A mower's cutting height is set by turning a threaded cup inside a fixed drum. We want a clear click every quarter turn, at a hand torque below 3 N m, for the machine's life in damp air.

Measure from the cup's axis (x outward) and from the floor of a pocket in the drum. The cup's thread has its crest at radius 46. Four V-notches cut it, with their bottoms at radius 44.9 and flanks opening 2.4 to each side in 2 of depth. Two opposite flats, each midway between two notches, take the crest away over 46°, down to the cup's wall at radius 44. As the cup climbs, three notched teeth, 5 apart, pass the pocket from 13 above its floor upward; at the top setting, where the cup meets its stop, the highest tooth stands above the pocket, and the other two 54.5 and 59.5 above its floor.

The pocket is 32.4 wide and 61.5 high, and a cap shuts it. At its two side edges, beyond 14.7 from the middle, are flat seats at x 48.9. Between them it is 1.7 deeper. One per mower, 10,000 a year.

The notched teeth move up and down past the spring, so the click has to feel the same at any height. A leaf as tall as the pocket does that at every setting but the top one: 61 high and 32 long, in hard stainless 301 strip 0.3 thick. It is blanked, and its nose is formed across the rolling direction, with an inside radius of 1.2.

The nose stands 3.4 out, with 45° flanks, and reaches radius 45.2. In a notch it is pressed back by about 0.15, so it doesn't rattle. On the crest it gives way by 0.8, of the 1.7 that the pocket allows.

As a beam on seats 29.4 apart the leaf has about 49 N/mm, so the crest pushes with 39 N. The nose is round, and leaves the notch's 40° flank when it is pressed back 0.45. That takes 49 × 0.45 × 0.84 × 0.046 = 0.85 N m before friction, and 1.5 N m with a friction coefficient of 0.3, which leaves 1.5 N m for the drag of the cup's seal. Over the flats the nose comes free, and climbs back up a 21° ramp at about 0.6 N m before friction: a softer bump three quarters of the way to the next setting. The mean bending stress is about 320 MPa; it is higher at the teeth, so life is to be tested.

At the top setting the click is weak. The lower of the two teeth presses 24 above the leaf's middle, and the seats hold the leaf only from behind. So it tips until the foot of its nose rests on the cup's wall, and only its upper 28 still bear on the seats, pressed back 0.52 on average. That is 49 × 28 / 61 × 0.52 = 12 N, of which the tooth takes 11, little over a quarter of the 39. There the hand has the cup's stop to go by, but no clear click, so the leaf as drawn misses that need.

To mend this, the leaf must be of 0.45 strip, and slit from seat to seat at 12, 26.5, 32 and 46.5 above its foot. The teeth, which stand 14.5 to 24.5, 34.5 to 44.5 or from 54.5 upward at the settings, then always press a band 14.5 high near its middle. Such a band has 49 × 14.5 / 61 × (0.45 / 0.3)³ = 39 N/mm, and its nose reaches 0.15 further in, so every setting takes about the 0.85 N m above. The mean bending stress rises to about 570 MPa, so the life test must be made with this leaf.

Corners are rounded 1. No fastener is needed.

The model, in CadQuery:

```python
"""Detent leaf. The middle of its thickness lies on z = 0, which is x 48.75 in the brief.
Its length runs along y and its height along x; the nose points down, toward the cup's axis."""

from math import sqrt
import cadquery as cq

LEAF_L = 32
LEAF_H = 61
LEAF_T = 0.3
LEAF_BEND_R = 1.2
LEAF_NOSE = 3.4
LEAF_CORNER_R = 1


def leaf_depth():
    """Of the corner that the nose is rounded from, on the strip's middle line."""
    return LEAF_NOSE + (LEAF_BEND_R + LEAF_T / 2) * (sqrt(2) - 1)


r, depth = LEAF_BEND_R + LEAF_T / 2, leaf_depth()
shoulder_y = depth + r * (sqrt(2) - 1)  # centres of the outer bends, at z = -r
nose_z = -depth + r * sqrt(2)  # centre of the nose's bend, at y = 0


def above(offset):
    """The block over the strip's middle line, with that line moved up by the offset."""
    a, b = (r + offset) / sqrt(2), (r - offset) / sqrt(2)
    return (
        cq.Workplane("YZ")
        .workplane(offset=-LEAF_H / 2)
        .moveTo(-LEAF_L / 2, offset)
        .lineTo(-shoulder_y, offset)
        .tangentArcPoint((-shoulder_y + a, a - r), relative=False)
        .lineTo(-b, nose_z - b)
        .tangentArcPoint((b, nose_z - b), relative=False)
        .lineTo(shoulder_y - a, a - r)
        .tangentArcPoint((shoulder_y, offset), relative=False)
        .lineTo(LEAF_L / 2, offset)
        .lineTo(LEAF_L / 2, 1)
        .lineTo(-LEAF_L / 2, 1)
        .close()
        .extrude(LEAF_H)
    )


leaf = above(-LEAF_T / 2).cut(above(LEAF_T / 2))
leaf = leaf.edges("|Z").fillet(LEAF_CORNER_R)

result = leaf
```
